A small gear motor works the lid lock of a centrifuge, and this wheel takes its turning to the lock's shaft. The datum is the outer end of the shaft's bush, with x outward along the shaft, in mm.
- Shaft: 11.95 across, ending at x = 17, with a 4 mm cross hole at x = 4.65.
- Pinion: steel, 28 teeth, module 1, 20 degrees. Its axis is 42 from the shaft's, and its teeth run from x = 9 to 15.
- The deck is 45 above the shaft's axis.

The shaft turns only 45 degrees to and fro, in about a second. It sees 1.3 N m in normal work and 3.6 N m when the lock runs against its stops. One per machine, 150 a year.

The distance of 42 mm at module 1 leaves 2 x 42 - 28 = 56 teeth, so the torque doubles. The wheel is 58 mm across its tips and clears the deck by 16 mm.

Brass turns and hobs quickly, and runs well against a steel pinion. At 3.6 N m the tooth force is 3.6 / 0.028 = 129 N. On a 6 mm face that makes about 51 MPa at the tooth's root, so brass is strong enough.

The hub is 24 mm across and 8.7 mm long. It keeps 0.3 mm from the bush and puts the teeth in line with the pinion's. A 4 mm hole through its middle meets the shaft's cross hole for a spring pin, which cannot slip as a set screw might.

Only eight or nine teeth ever work. A full wheel is still simpler, as the hob cuts it in one run.

The model, in FreeCAD:

```python
"""Lock gear. Its z points outward along the shaft, and z = 0 is the inner face of the teeth, at x = 9 in the brief."""

import math
import FreeCAD as App
import Part
from FreeCAD import Vector

MODULE = 1
GEAR_TEETH = 56
BACKLASH = 0.1
FACE = 6
LOCK_BORE = 12
GEAR_HUB = (24, 8.7)
CROSS_PIN = 4


def polar(r, angle):
    return Vector(r * math.cos(math.radians(angle)), r * math.sin(math.radians(angle)), 0)


def involute(teeth):
    """A spur wheel's outline, 20 degrees, with a tooth on +x."""
    r = MODULE * teeth / 2
    base, root, tip = r * math.cos(math.radians(20)), r - 1.25 * MODULE, r + MODULE
    roll = lambda at: math.degrees(math.tan(math.acos(min(base / at, 1))) - math.acos(min(base / at, 1)))
    half = lambda at: math.degrees((math.pi * MODULE / 2 - BACKLASH) / (2 * r)) + roll(r) - roll(at)
    tooth = [[(at, -half(at)) for at in (root, r, tip)], [(tip, side * half(tip)) for side in (-1, 0, 1)], [(at, half(at)) for at in (tip, r, root)],
             [(root, half(root)), (root, 180 / teeth), (root, 360 / teeth - half(root))]]
    return Part.Face(Part.Wire([Part.Arc(*[polar(at, a + 360 / teeth * k) for at, a in arc]).toShape() for k in range(teeth) for arc in tooth]))


HUB_EDGE = 0.3

teeth = involute(GEAR_TEETH).extrude(Vector(0, 0, FACE))
hub = Part.makeCylinder(GEAR_HUB[0] / 2, GEAR_HUB[1], Vector(0, 0, -GEAR_HUB[1]))
hub = hub.makeChamfer(HUB_EDGE, [e for e in hub.Edges if abs(e.CenterOfMass.z + GEAR_HUB[1]) < 1e-4])
gear = teeth.fuse(hub)

bore = Part.makeCylinder(LOCK_BORE / 2, FACE + GEAR_HUB[1] + 2, Vector(0, 0, -GEAR_HUB[1] - 1))
pin = Part.makeCylinder(CROSS_PIN / 2, GEAR_HUB[0] + 2, Vector(-GEAR_HUB[0] / 2 - 1, 0, -GEAR_HUB[1] / 2), Vector(1, 0, 0))
gear = gear.cut(bore).cut(pin)

result = gear
Part.show(result)
```
